This wheel turns the cord spool of a prosthetic hand and, with the motor off, holds the grip. Its axis stands 10 mm from that of a hardened single-start, right-hand worm at right angles to it, module 0.4, 6.4 mm pitch diameter, pressure angle 20 degrees. It sits on a shaft with a hexagon 4.96 mm across flats, clamped between a shoulder and the spool, which leave it 3 mm. It delivers 0.5 N m at 44 rpm for a second or two at a time and must hold 0.78 N m at rest, in grease; ten a year.

The centre distance leaves a pitch diameter of 2 x 10 − 6.4 = 13.6 mm, which is 34 teeth of module 0.4.

Holding 0.78 N m puts 780 / 6.8 = 115 N on the teeth. If one tooth takes it all, its root sees 115 / (3 x 0.4 x 0.39) = 245 MPa, more than a bronze wheel should carry. So the usual bronze is out. The wheel is 16MnCr5, carbonitrided only 0.1 mm deep, because the teeth are about 0.6 mm thick, and phosphated against scuffing on the steel worm.

The blank is turned with a throat, 14.4 mm in the middle and 14.6 mm at the faces, so the teeth curve round the worm and touch it along lines instead of at a point. The hexagon is broached first, 5 mm across flats, and the teeth are hobbed on it, so they run true to the shaft. Both faces are ground after hardening, since the spool is clamped against them. The tooth roots are filleted.

CAD program (CadQuery, mm):

```python
"""Worm wheel. Hardened steel, throated, so that it meets the worm along lines; the filleted roots are drawn straight across"""

import math
import cadquery as cq

MODULE, PRESSURE_ANGLE, BACKLASH = 0.4, 20, 0.03  # the play comes off both worm and wheel
WHEEL_TEETH, WHEEL_WIDTH = 34, 3
ROOT_FILLET = 0.3 * MODULE
WORM_PITCH_D = 6.4
WORM_LEAD = math.pi * MODULE
LEAD_ANGLE = math.degrees(math.atan(MODULE / WORM_PITCH_D))  # 3.6 degrees: it locks from a friction of 0.06, and the grip holds without current
WHEEL_THROAT_D, WHEEL_D = MODULE * (WHEEL_TEETH + 2), MODULE * (WHEEL_TEETH + 2.5)
HEXAGON = 5


def both(width):
    return (-width / 2, width / 2)


def wheel_section(z):
    """Involute teeth at height z, turned by the helix; away from the middle they grow outward as the worm curves away."""
    pitch, worm = MODULE * WHEEL_TEETH / 2, WORM_PITCH_D / 2
    base, root = pitch * math.cos(math.radians(PRESSURE_ANGLE)), pitch - 1.25 * MODULE
    tip = (WHEEL_THROAT_D + (WHEEL_D - WHEEL_THROAT_D) * (2 * z / WHEEL_WIDTH) ** 2) / 2
    thickness = WORM_LEAD / 2 - BACKLASH + 2 * (math.hypot(worm, z) - worm) * math.tan(math.radians(PRESSURE_ANGLE))

    def involute(radius):
        angle = math.acos(base / max(radius, base))
        return math.tan(angle) - angle

    def flank(middle, side):
        half = thickness / (2 * pitch) + involute(pitch)
        points = []
        for radius in (root, (root + tip) / 2, tip):
            angle = middle + side * (half - involute(radius))
            points.append((radius * math.cos(angle), radius * math.sin(angle)))
        return points

    step = 2 * math.pi / WHEEL_TEETH
    turn = z * math.tan(math.radians(LEAD_ANGLE)) / pitch
    teeth = cq.Workplane("XY", origin=(0, 0, z)).moveTo(*flank(turn, -1)[0])
    for k in range(WHEEL_TEETH):
        middle = k * step + turn
        rising, falling = flank(middle, -1), flank(middle, 1)
        following = flank(middle + step, -1)[0]
        teeth = (
            teeth.threePointArc(rising[1], rising[2])
            .lineTo(*falling[2])
            .threePointArc(falling[1], falling[0])
        )
        if k < WHEEL_TEETH - 1:
            teeth = teeth.lineTo(*following)
    gap = math.dist(falling[0], following)

    face = cq.Face.makeFromWires(teeth.close().val())
    roots = [v for v in face.Vertices() if math.hypot(v.X, v.Y) < base]
    return face.fillet2D(min(ROOT_FILLET, 0.4 * gap), roots).outerWire()


def hexagon_socket(top, key, depth):
    return (
        cq.Workplane("XY", origin=(0, 0, top))
        .polygon(6, key / math.cos(math.pi / 6))
        .extrude(-depth)
    )


back, front = both(WHEEL_WIDTH)
sections = [wheel_section(z) for z in (back, 0, front)]
wheel = cq.Workplane(obj=cq.Solid.makeLoft(sections)).cut(hexagon_socket(front, HEXAGON, WHEEL_WIDTH))

result = wheel
```
